- Catches used syringe filters (30 mm discs, wet with solvent) as they leave a chute, and leads them into a waste spout.
- Chute: tube of 35 mm outside and 32 mm inside, sloping down at 50°. It ends 7 mm inside the funnel's mouth, without touching.
- Chute and spout belong to different assemblies and may lie up to 5 mm out of line.
- Spout: stainless tube, 38 mm outside, 35 mm inside, on the same axis. Its end is 13 mm beyond the chute's end.
- The underside of a flat cover lies 25.5 mm above the centre of the chute's end. The chute comes down through an opening in it, 74 mm long and 44 mm wide.
- Nothing may catch on the way, and drips must stay inside.
- Quantity: 25 a year.

Two tubes that cannot be lined up exactly need a wide mouth and a smooth way down. The mouth is 53 mm inside. Where the chute ends, the cone is still 46 mm wide, which leaves 5.7 mm all round.

On the slope, the rim's upper edge, at 57 mm outside, stays just under 2 mm below the cover.

The cone narrows over 19 mm to 35 mm, exactly the spout's bore, so a filter meets no edge. Below it a 6 mm sleeve slips over the spout until the tube meets a small shoulder; that sets depth and direction before welding. Bought tube may measure 0.2 mm over its 38 mm, and would not go into a 38.1 mm bore. So the tube is measured first, and the sleeve bored 0.1 mm over its largest diameter. The model shows the sleeve for a tube of 38.2 mm, with a 38.3 mm bore; each batch's own diameter is entered there before turning.

I turn it from 304 hollow bar in two chuckings. It welds to the spout without a filler of another kind, and stands the solvents. For 25 pieces a spinning tool would not pay.

The model, in OpenSCAD:

```openscad
// Funnel, drawn upright: z = 0 is the spout's end, the chute ends at z = 13, and the mouth is at z = 20.

$fn = 96;

CHUTE_WALL = 1.5;
FUNNEL_MOUTH = 53;
FUNNEL_L = 20;
FUNNEL_SOCKET = 6;
SPOUT_D = 38;
SPOUT_LARGEST = 38.2;  // the most that bought tube may measure; enter each batch's own largest diameter before turning

socket = SPOUT_LARGEST / 2 + 0.05;
throat = SPOUT_D / 2 - CHUTE_WALL;
mouth = FUNNEL_MOUTH / 2;

module funnel() {
    rotate_extrude()
        polygon([
            [socket, -FUNNEL_SOCKET],
            [socket + 2, -FUNNEL_SOCKET],
            [socket + 2, 0],
            [mouth + 2, FUNNEL_L - 6],
            [mouth + 2, FUNNEL_L],
            [mouth, FUNNEL_L],
            [throat, 1],
            [throat, 0],
            [socket, 0]
        ]);
}

funnel();
```
